Fingers must not reach a crank that turns below a window in a machine's deck. The cover rides on a saddle that is set anywhere over 100 mm of height.

Datum: top front edge of the saddle's rear plate, on the centre line; y runs backwards. At the lowest setting this edge is 0.5 mm below the deck's top, and the deck is 4.76 mm thick. The window is 290 mm wide and ends at y = 144. M5 threads stand in the plate's top at x = -60, 10 and 115, y = 6.35.

Two things pass up through the cover: a rod, 26 mm over its corners, at x = 60.5, whose axis swings between y = 37 and 99, and a 32 mm spring at x = -110, y = 36. Both are in place before the cover. Brush strips will close the gap round the rod. Ink may drip on it. 200 a year.

The cover has to fill the window at every height, so it is a lid with skirts longer than the travel. They reach 105 mm below the datum. With the saddle at the top, their lower edge is still just under the deck's underside, so no gap opens.

It is 284 mm wide and ends at y = 141, which leaves 3 mm to the window all round. One blank of 1.52 mm DC01 gives the lid and three skirts; the plate closes the front. The side skirts stop short of the rear one, so the corners fold without colliding.

Rod and spring are already there, so their slots are open to the front and the cover slides on from behind. The rod's slot is 32 mm wide and ends at y = 118, past the rod's rearmost swing. The spring's is 38 mm wide, 3 mm clear on each side. Three 5.5 mm holes take the screws. Powder coating stands the ink.

Brushes wouldn't keep fingers out at the rod. Bristles yield to a finger, the slot is 32 mm wide, the crank comes up to 100 mm below the lid, and the rod passes 6 mm from the slot's end. So the lid is made for a closed bellows in their place. Four 5.4 mm holes, 37 mm to each side of the rod at y = 20 and 120, take M4 clinch nuts from below, clear of the plate.

The bellows is asked of the brushes' designer, and the machine must not run without it. Its lower frame, of 3 mm steel, is 86 mm wide and lies on the lid from y = 1 to 135. There it bridges the slot's open front, and clears the cover's screws and a post of the saddle that rises past the lid in front of y = 0. The upper frame is clamped to the rod. Between them the bellows must fold below 50 mm and stretch to 175. Twelve folds, 12 mm deep, do both: shut, they take 36 mm at 3 mm each, and at full stretch each opens 15 mm of its 24. The lower frame is open from y = 13 to 119 and 34 mm wide, which leaves the 26 mm rod its swing of 62 mm; at the clamp the bellows must follow a swing of 30. It must stay behind y = 0 over its whole height, as the post rises beside it. At the clamp the rod's axis comes forward to y = 46, so the upper frame and the folds under it reach at most 40 mm in front of that axis. As the rod is already there, a zip runs down one side, and that side of each frame comes off. The cloth must stand the ink.

CAD program (build123d, mm):

```python
"""Crank guard. From the top front edge of the saddle plate. Its slots, for the rod and the spring, are open to the front."""

from build123d import *

X, Y, Z = Vector(1, 0, 0), Vector(0, 1, 0), Vector(0, 0, 1)
CUT = Mode.SUBTRACT
INCH = 25.4
SHEET = 1.52
PLATE_13 = 12.7
TUBE = 2 * INCH
WIDE_TUBE = 2.5 * INCH
CLEAR = {3: 3.4, 4: 4.5, 5: 5.5, 6: 6.6, 8: 9, 10: 11, 12: 13.5, 16: 17}
SCREW_Y = 800
SADDLE_FRONT = SCREW_Y - TUBE / 2
SADDLE_BACK = SADDLE_FRONT + WIDE_TUBE
SADDLE_PLATE_Y = SADDLE_BACK + TUBE
SADDLE_PLATE_ZS = (585, 824)
ROD_X = 60.5
SPRING_X = -110
SPRING_ANCHOR = (925, 755)
SPRING_D = 32
SHIELD_W = 284
SHIELD_BACK = 1030
SHIELD_LOW = 719
SHIELD_SCREW_XS = (-60, 10, 115)
ROD_SLOT_W = 32
ROD_SLOT_END = 1007
BELLOWS_SCREW_W = 74  # across the rod's slot, for the frame of the bellows that closes it
BELLOWS_SCREW_YS = (20, 120)


def spots(points, way=Z, frame=Location()):
    """A place at each point of the frame, with its z along way."""
    return [frame * Location(Plane(Vector(point), z_dir=way)) for point in points]


def across(width, middle=0):
    return middle - width / 2, middle + width / 2


def boss(d, points, way, length, mode=Mode.ADD):
    with Locations(*spots(points, way)):
        Cylinder(d / 2, length, align=(Align.CENTER, Align.CENTER, Align.MIN), mode=mode)


def drill(d, points, way, depth):
    boss(d, points, way, depth, CUT)


def outline(*corners):
    """A sketch through corners (u, v) or (u, v, radius)."""
    with BuildSketch(mode=Mode.PRIVATE) as sketch:
        Polygon(*(corner[:2] for corner in corners), align=None)
        for corner in corners:
            if len(corner) == 3:
                fillet(sketch.vertices().sort_by_distance((*corner[:2], 0))[0], corner[2])
    return sketch.sketch


def rounded(width, height, radius, points=((0, 0),)):
    """A sketch of rectangles with round corners, or of slots."""
    with BuildSketch(mode=Mode.PRIVATE) as sketch:
        with Locations(*points):
            if 2 * radius < min(width, height):
                RectangleRounded(width, height, radius)
            else:
                SlotOverall(max(width, height), min(width, height), rotation=90 * (height > width))
    return sketch.sketch


def folded(t, *path):
    """The section of a sheet that lies left of the path, bent to an inside radius of one thickness."""
    points = [Vector(point) for point in path]
    lefts = [Z.cross(b - a).normalized() for a, b in zip(points, points[1:])]
    near, far = [], []
    for point, before, after in zip(points, lefts[:1] + lefts, lefts + lefts[-1:]):
        other, turn = point + (before + after) * (t / (1 + before.dot(after))), before.cross(after).Z
        radii = [(), ()] if abs(turn) < 1e-6 else [(2 * t,), (t,)] if turn > 0 else [(t,), (2 * t,)]
        near.append((point.X, point.Y, *radii[0]))
        far.append((other.X, other.Y, *radii[1]))
    return outline(*near, *reversed(far))


def prism(sketch, axis, span, mode=Mode.ADD):
    """Extrudes a sketch over a span of an axis. The sketch shows y and z for "X", x and z for "Y", x and y for "Z"."""
    plane, way = {"X": (Plane.YZ, X), "Y": (Plane.XZ, Y), "Z": (Plane.XY, Z)}[axis]
    extrude(Pos(way * min(span)) * (plane * sketch), max(span) - min(span), dir=way, mode=mode)


def hood_section(width, low, top):
    return folded(SHEET, (width / 2, low), (width / 2, top), (-width / 2, top), (-width / 2, low))


low, back, corner = SHIELD_LOW - SADDLE_PLATE_ZS[1], SHIELD_BACK - SADDLE_PLATE_Y, 3 * SHEET
with BuildPart() as guard:
    prism(hood_section(SHIELD_W, low, SHEET), "Y", (0, back - corner))
    prism(folded(SHEET, (back, low), (back, SHEET), (0, SHEET)), "X", across(SHIELD_W - 2 * corner))
    for x, width, end in ((ROD_X, ROD_SLOT_W, ROD_SLOT_END), (SPRING_X, SPRING_D + 6, SPRING_ANCHOR[0] + SPRING_D / 2 + 3)):
        prism(rounded(width, 2 * (end - SADDLE_PLATE_Y), width, [(x, 0)]), "Z", (0, SHEET), CUT)
    drill(CLEAR[5], [(x, PLATE_13 / 2) for x in SHIELD_SCREW_XS], Z, SHEET)
    drill(5.4, [(x, y) for x in across(BELLOWS_SCREW_W, ROD_X) for y in BELLOWS_SCREW_YS], Z, SHEET)  # for M4 clinch nuts

result = guard.part
```
